- Lifts a thin steel dust band through the moving table of a slider, one at each end of the table; 6,000 a year.
- Datum: the table's middle and the floor of its channel. The channel is 45 wide, its end is at 53, and a cover plate closes it 6 above the floor. Past 53 the band runs on under a holder fixed to the table's end; its roof starts 4.1 above the floor over the band and 4.5 beside it, and falls slightly outward.
- The band is 40 wide and 0.1 thick. Its underside must run 2 above the floor as far as 47 from the middle, then curve down at 40 mm radius.
- Two open 8 mm holes in the floor, at 35 from the middle and ±17.5 across, may be used to hold the part.
- The band rubs on it at up to 1,500 mm/s, dry, with a few newtons.
- It must drop in from above without tools.

Dry rubbing against steel at 1,500 mm/s and 6,000 pieces a year point to moulded acetal, which slides without grease.

The top is flat at 2 mm and then follows the band's own 40 mm curve out to 58, past the table's end, so the band leans on a surface and not on an edge. The nose hooks 1.5 mm down over the end of the floor.

Two side rails, 1.7 thick, leave 41 mm for the 40 mm band and keep it straight. They rise to 5.7 mm, so the cover plate 0.3 mm above them keeps the slide in, and no screw is needed. Two 7.8 mm pegs stand in the 8 mm holes and stop it moving along. They are hollow, which avoids a thick lump that would sink the rubbing face above.

The part in build123d (millimetres):

```python
"""Band slide. X runs from the table's middle; z = 0 is the floor of its channel."""

import math
from build123d import *

DRAFT_OUT = 1
LEAD_IN = 0.5
BODY_H = 53.5
BLOCK_HOLES = (18, 35)
BLOCK_X = 26
TABLE_L = 106
TABLE_TOP = 68
CHANNEL_Z = 60
BLOCK_SCREWS = [(b * BLOCK_X + i * BLOCK_HOLES[0] / 2, j * BLOCK_HOLES[1] / 2) for b in (-1, 1) for i in (-1, 1) for j in (-1, 1)]
PLATE_T = 2
BAND_T = 0.1
BAND_LIFT, CREST_HALF, RAMP_L = 8.5, 47, 36
RAMP_R = (RAMP_L**2 + BAND_LIFT**2) / (4 * BAND_LIFT)
SLIDE_FROM, SLIDE_TO, SLIDE_W, SLIDE_RAIL, SLIDE_NOSE = 29, 58, 44.4, 1.7, 1.5
SLIDE_RAIL_TO = TABLE_L / 2 - 0.5  # clear of the holder's roof
PEG_D, PEG_L, PEG_CORE = 7.8, 3, 4.4


def turned(profile):
    """A solid of revolution about Z from (radius, z) points."""
    with BuildPart() as part:
        with BuildSketch(Plane.XZ):
            Polygon(*profile, align=None)
        revolve(axis=Axis.Z)
    return part.part


crest, radius = BODY_H + BAND_LIFT - CHANNEL_Z, RAMP_R - BAND_T / 2
nose = crest - radius + math.sqrt(radius**2 - (SLIDE_TO - CREST_HALF) ** 2)
hook, rail_top = TABLE_L / 2 + 0.2, TABLE_TOP - PLATE_T - CHANNEL_Z - 0.3
with BuildPart() as part:
    with BuildSketch(Plane.XZ):
        with BuildLine():
            Polyline((SLIDE_TO, nose), (SLIDE_TO, -SLIDE_NOSE), (hook, -SLIDE_NOSE), (hook, 0), (SLIDE_FROM, 0),
                     (SLIDE_FROM, crest), (CREST_HALF, crest))
            RadiusArc((CREST_HALF, crest), (SLIDE_TO, nose), radius)
        make_face()
    extrude(amount=SLIDE_W / 2, both=True)
    # Side rails guide the band; the blanking plate just above them keeps the slide in
    with BuildSketch():
        with Locations(*[((SLIDE_FROM + SLIDE_RAIL_TO) / 2, s * (SLIDE_W - SLIDE_RAIL) / 2) for s in (-1, 1)]):
            Rectangle(SLIDE_RAIL_TO - SLIDE_FROM, SLIDE_RAIL)
    extrude(amount=rail_top, taper=DRAFT_OUT)
    # Hollow pegs stand in the table's outer access holes
    with Locations(*BLOCK_SCREWS[-2:]):
        add(turned([(0, 0), (PEG_D / 2, 0), (PEG_D / 2 - 0.05, LEAD_IN - PEG_L), (PEG_D / 2 - LEAD_IN, -PEG_L),
                    (PEG_CORE / 2, -PEG_L), (PEG_CORE / 2 - 0.1, -0.1), (0, -0.1)]))

result = part.part
```
